Top or bottom board of the wedge-shaped shoulder from which a robot's arm comes out. It joins the shoulder's outer wall to the cabinet's side.

Datum: where the mouth board's inner face meets the cabinet's side.

- The mouth's inner face runs from the datum to a corner 30.5 mm back and 143.5 mm out.
- From there the wall's inner face runs back to meet the cabinet 413 mm behind the datum.
- Screws from inside the cabinet, 3.5 × 25 mm through a 6 mm panel, enter 53 and 283 mm back.
- Wall screws, 3 × 20 mm through 6 mm, enter square to the wall at 70 and 323 mm back.
- The shoulder is 212 mm high outside. The arm's cover moves up to 68.8 mm from its mid-height, and 25 mm must stay free for fingers.
- Four a year, for top and bottom, left and right.

Finger room fixes the thickness: 106 − 68.8 − 25 leaves 12.2 mm, so 12 mm plywood just fits. It is also thick enough to take screws in its edge.

The outline follows the three neighbours, but a true wedge would end in a feather edge that breaks in handling. I cut the point off 4 mm short of where the wall meets the cabinet, which leaves a blunt end about 1.5 mm wide.

The pilot holes lie at mid-thickness, so the board can be turned over for top or bottom and for either arm. Toward the cabinet they are 2.5 mm and 22 mm deep, for 19 mm of screw. Toward the wall they are 2 mm and 16 mm deep, for 14 mm of screw. The outline is routed from sheet, and the edge holes are drilled in a jig.

The part in build123d (millimetres):

```python
"""Housing former. Top and bottom of a housing; the point of the wedge is cut off.

The brief's datum is at x = 242.9, y = 0. x runs forward, y out from the cabinet, and z = 0 is at mid-thickness.
"""

from math import atan2, cos, degrees, hypot, radians, sin, tan
from build123d import *

PLY = 6
HOUSING_BACK = -185
HOUSING_FRONT = 249
MOUTH_W = 155
TOE_OUT = 12
FORMER_T = 12
FORMER_SCREW_XS = (-40, 190)
WALL_SCREW_XS = (110, 380)  # the wall comes off for the arm's drives
MOUTH_OUT = (HOUSING_FRONT - MOUTH_W * sin(radians(TOE_OUT)), MOUTH_W * cos(radians(TOE_OUT)))
WALL_LAND = 1  # the wall's feather edge keeps a land
WALL_ANGLE = degrees(atan2(MOUTH_OUT[1] - WALL_LAND, MOUTH_OUT[0] - HOUSING_BACK))
WALL_L = hypot(MOUTH_OUT[1] - WALL_LAND, MOUTH_OUT[0] - HOUSING_BACK) - PLY / cos(radians(WALL_ANGLE - TOE_OUT))
PILOT = {3: 2, 3.5: 2.5, 4: 2.8}
DOWN = (Align.CENTER, Align.CENTER, Align.MAX)
X = Vector(1, 0, 0)
Y = Vector(0, 1, 0)


def face(origin, normal, x=None):
    """A plane that looks out of a piece."""
    normal = Vector(normal)
    return Plane(origin, x_dir=x or (X if abs(normal.normalized().X) < 0.9 else Y), z_dir=normal)


def holes(plane, points, d, depth):
    with Locations(plane), Locations(*points):
        Cylinder(d / 2, depth, align=DOWN, mode=Mode.SUBTRACT)


def outline(points, plane=Plane.XY, r=0):
    """A polygon; its corners are rounded only if r is given, and this board's stay sharp."""
    area = sum(a[0] * b[1] - a[1] * b[0] for a, b in zip(points, points[1:] + points[:1]))
    with BuildSketch(plane) as shape:
        Polygon(*(points if area > 0 else points[::-1]), align=None)
        if r:
            fillet(shape.vertices(), r)
    return shape.sketch


def point(place, *xyz):
    return (place * Pos(*xyz)).position


def way(place, direction):
    return point(place, *direction) - place.position


WALL = Pos(HOUSING_BACK, WALL_LAND) * Rot(0, 0, WALL_ANGLE)  # x along the wall's outside, y outward
WALL_BEVEL = (PLY - WALL_LAND / cos(radians(WALL_ANGLE))) / tan(radians(WALL_ANGLE))
RAKE = WALL_ANGLE - TOE_OUT

heel = point(WALL, WALL_BEVEL, -PLY).X + 4
corner = point(WALL, WALL_L - PLY * tan(radians(RAKE)), -PLY)
with BuildPart() as former:
    plan = [(heel, 0), (HOUSING_FRONT - PLY / cos(radians(TOE_OUT)), 0), (corner.X, corner.Y), (heel, 4 * tan(radians(WALL_ANGLE)))]
    extrude(outline(plan), FORMER_T / 2, both=True)
    holes(face((0, 0, 0), -Y), [(x, 0) for x in FORMER_SCREW_XS], PILOT[3.5], 22)
    holes(face(point(WALL, 0, -PLY), way(WALL, Y), way(WALL, X)), [(x, 0) for x in WALL_SCREW_XS], PILOT[3], 16)

result = former.part
```
